Four of these beat and sweep dirt from the floor toward the suction opening in the middle of a robot vacuum's roller, so 240,000 are needed a year. The roller's core has a radius of 11 mm and a length of 136 mm. Each blade has a slot in it, V-shaped when seen from above, with parallel walls, 2.06 mm wide, 2.13 mm deep and 131 mm long; its middle lies about 12 mm round from its ends. The floor is 20 mm from the roller's axis and the housing 22.4 mm. Two bars, 1.6 mm wide, cross the mouth 33 mm either side of the middle and come within 14.2 mm of the axis. The roller turns at up to 1,350 rpm over grit, hair and damp crumbs.

The blade must bend on every turn and survive grit, so it is pressed in nitrile rubber. It reaches 20.7 mm from the axis, 0.7 mm into the floor, and still clears the housing by 1.7 mm.

Its section tapers from 1.3 mm at the root to 1.1 mm at the tip and stands on a foot 4 mm wide. Both halves wind round the core by one degree per millimetre. The ends lead and the middle follows, so dirt moves inward to the suction.

Under the foot a keel 2 mm wide fills the slot. Its walls are parallel although the blade is twisted, so the blade pushes straight in and is bonded there. The V keeps it from sliding along.

Two notches let the bars pass. Their floor is at 13.6 mm, 0.6 mm inside the bars. They are 3.2 mm wide at the bottom, 0.8 mm clear each side, and open outward, where the tip bends most.

The model, in build123d:

```python
"""Roller blade."""

import math
from build123d import *

DRAFT = 0.6
LEAN = math.tan(math.radians(DRAFT))
CORE_R = 11
CORE_HALF = 68
ROLLER_TWIST = 68
BLADE_R = 20.7
BLADE_HALF = 66
KEEL = (2, 2.1)
BAR_X = 33


def polar(r, angle):
    return r * math.cos(math.radians(angle)), r * math.sin(math.radians(angle))


def one(shape):
    solids = shape.solids()
    return solids[0] if len(solids) == 1 else Compound(solids)


def union(first, *others):
    return one(first.fuse(*others))


def less(first, *others):
    return one(first.cut(*others))


def common(first, *others):
    for other in others:
        first = one(first & other)
    return first


def peg(x, y, d, z0, z1, lean=LEAN):
    """A round feature, d across at z0, that narrows toward z1."""
    base, high = Plane((x, y, z0), x_dir=(0.6, 0.8, 0), z_dir=(0, 0, z1 - z0)), abs(z1 - z0)
    return Solid.make_cone(d / 2, d / 2 - lean * high, high, base) if lean else Solid.make_cylinder(d / 2, high, base)


def bore(x, y, d, z0, z1):
    return peg(x, y, d, z0, z1, 0)


def turned(points, angle=360, start=53):
    """A profile of (r, z) revolved about z."""
    return Solid.revolve(Face(Wire.make_polygon([(*polar(r, start), z) for r, z in points])), angle, Axis.Z)


def side_on(points, x0, x1):
    """A profile of (y, z) drawn along x."""
    return Solid.extrude(Face(Wire.make_polygon([(x0, y, z) for y, z in points])), (x1 - x0, 0, 0))


def keel(play=0):
    """The V that keys a blade in the core; its walls are parallel, so that it pushes straight in."""
    crown, half, reach = CORE_R * math.sin(math.radians(ROLLER_TWIST / 2)), KEEL[0] / 2 + play, BLADE_HALF - 0.6 + play
    end = crown * (1 - 2 * reach / CORE_HALF)
    outline = [(end - half, -reach), (end + half, -reach), (crown + half, 0), (end + half, reach), (end - half, reach), (crown - half, 0)]
    return less(side_on(outline, 2, CORE_R + 1), bore(0, 0, 2 * (CORE_R - KEEL[1] - play), -CORE_HALF, CORE_HALF))


def vee(points, reach=BLADE_HALF):
    """A section wound into a V: each end leads by the roller's twist, and sweeps toward the middle."""
    half = Solid.extrude_linear_with_rotation(Face(Wire.make_polygon(points)), (0, 0, 0), (0, 0, reach), -ROLLER_TWIST * reach / CORE_HALF)
    return union(half, half.mirror(Plane.XY))


notch = turned([(13.6, BAR_X + 1.6), (13.6, BAR_X - 1.6), (BLADE_R + 1, BAR_X - 3), (BLADE_R + 1, BAR_X + 4)], start=120)  # clears the mouth frame's bars
with BuildPart() as blade:
    section = [(CORE_R - 0.2, -2), (CORE_R + 0.9, -2), (CORE_R + 1.1, -0.65), (BLADE_R, -0.55), (BLADE_R, 0.55), (CORE_R + 1.1, 0.65), (CORE_R + 0.9, 2), (CORE_R - 0.2, 2), (CORE_R, 0)]
    add(Rot(0, 0, ROLLER_TWIST / 2) * vee(section))
    add(common(keel(), bore(0, 0, 2 * CORE_R + 0.8, -CORE_HALF, CORE_HALF)))
    add([notch, notch.mirror(Plane.XY)], mode=Mode.SUBTRACT)

result = blade.part
```
